The moving plate of a guided air cylinder ties three rods together and carries the customer's tool. Datum: rear face, on the middle rod's axis.
- Rods: 8 mm in the middle, 10 mm at 23 mm each side, all finished 0.03 mm under size. Their ends reach 2 mm into the plate, and the plate alone sets their spacing.
- Bolts from the front: M4 (head 7 x 2.8) in the middle, M5 (heads 8.5 x 3.5) outside. No head may stand above the tool face.
- Tool: four M5 threads on 54 x 16, and two 3 mm dowels 24 apart that must not bind.
- Load: 855 N along the middle rod, either way; 24 N across.
- The housing behind measures 64 x 30, and the plate should not overhang it.
- Workshop air. Yearly need: 20,000.

Tools get changed, so the M5 threads should be in steel. I mill the plate from bright S235 flat bar and nickel plate it. At 62 x 25 mm it stays inside the housing's outline.

Thickness comes from the outer bolts: 3.7 mm of counterbore, 2 mm of rod pilot and a 1.3 mm web between them make 7 mm. The web is thin, but it is clamped between bolt head and rod end.

If 855 N at the centre spreads to tool screws 27 mm out, the moment is 11,500 N mm. The 17 mm of width beside the middle hole then sees 83 MPa.

The three pilots are H7, bored in one holding, because they set the rod centres. The bolt holes have clearance and locate nothing. One dowel hole opens into a 3.5 mm slot on the tool side, so small spacing errors don't jam the pins. The slot is 3 mm deep and the hole behind it is round, so the pin on that side may reach at most 3 mm into the plate.

CAD program (CadQuery, mm):

```python
"""End plate. Its rear face lies on z = 0, its width along x."""

import cadquery as cq

GUIDE_Y = 23
PLATE_W, PLATE_H, PLATE_T, PLATE_EDGE = 62, 25, 7, 0.2
EDGE = 0.3  # broken edges and hole mouths
M5 = 5
LIP_R = 0.4
DOWEL_D, DOWEL_Y = 3, 12  # H7 for ISO 2338 pins
DOWEL_SLOT = 3.5
DOWEL_SLOT_DEPTH = 3
GUIDE_D = 10
ROD_D = 8
ROD_SEATS = {-GUIDE_Y: GUIDE_D, 0: ROD_D, GUIDE_Y: GUIDE_D}  # pilots in the plate, H7 before plating, on the body's centres within 0.01; with 0.008 of nickel on the wall, each has 0.014 to 0.029 of play
SPIGOT = 2  # each rod stands so deep in its pilot
TOOL_PATTERN = (54, 16)  # M5 through
PLATE_DOWEL_D = DOWEL_D + 0.02  # H7 once it is plated
GUIDE_HOLE = (5.5, 9, 3.7)  # clearance hole, counterbore, its depth
ROD_HOLE = (4.3, 8, 3)
BOLT_HOLES = {-GUIDE_Y: GUIDE_HOLE, 0: ROD_HOLE, GUIDE_Y: GUIDE_HOLE}

rear = cq.Workplane("XY")
front = cq.Workplane("XY", origin=(0, 0, PLATE_T))

plate = (
    rear.box(PLATE_W, PLATE_H, PLATE_T, centered=(True, True, False))
    .edges("|Z")
    .fillet(LIP_R)
    .faces("|Z")
    .edges()
    .chamfer(PLATE_EDGE)
)

# Tool threads and dowel holes
plate = plate.copyWorkplane(front).rarray(*TOOL_PATTERN, 2, 2).hole(M5)
plate = (
    plate.copyWorkplane(front)
    .pushPoints([(-DOWEL_Y, 0), (DOWEL_Y, 0)])
    .hole(PLATE_DOWEL_D)
)

# A sunk bolt and a pilot for each of the three rods
for x, (hole, head, depth) in BOLT_HOLES.items():
    plate = plate.copyWorkplane(front).pushPoints([(x, 0)]).cboreHole(hole, head, depth)
    plate = (
        plate.copyWorkplane(cq.Workplane("XY"))
        .pushPoints([(x, 0)])
        .circle(ROD_SEATS[x] / 2)
        .cutBlind(SPIGOT)
    )

# Hole mouths on both faces, without the plate's own rounded corners
plate = (
    plate.faces("<Z or >Z")
    .edges("%CIRCLE")
    .filter(lambda e: e.radius() > LIP_R)
    .chamfer(EDGE)
)

plate = (
    plate.copyWorkplane(front)
    .pushPoints([(-DOWEL_Y, 0)])
    .slot2D(DOWEL_SLOT, PLATE_DOWEL_D)
    .cutBlind(-DOWEL_SLOT_DEPTH)
)

result = plate
```
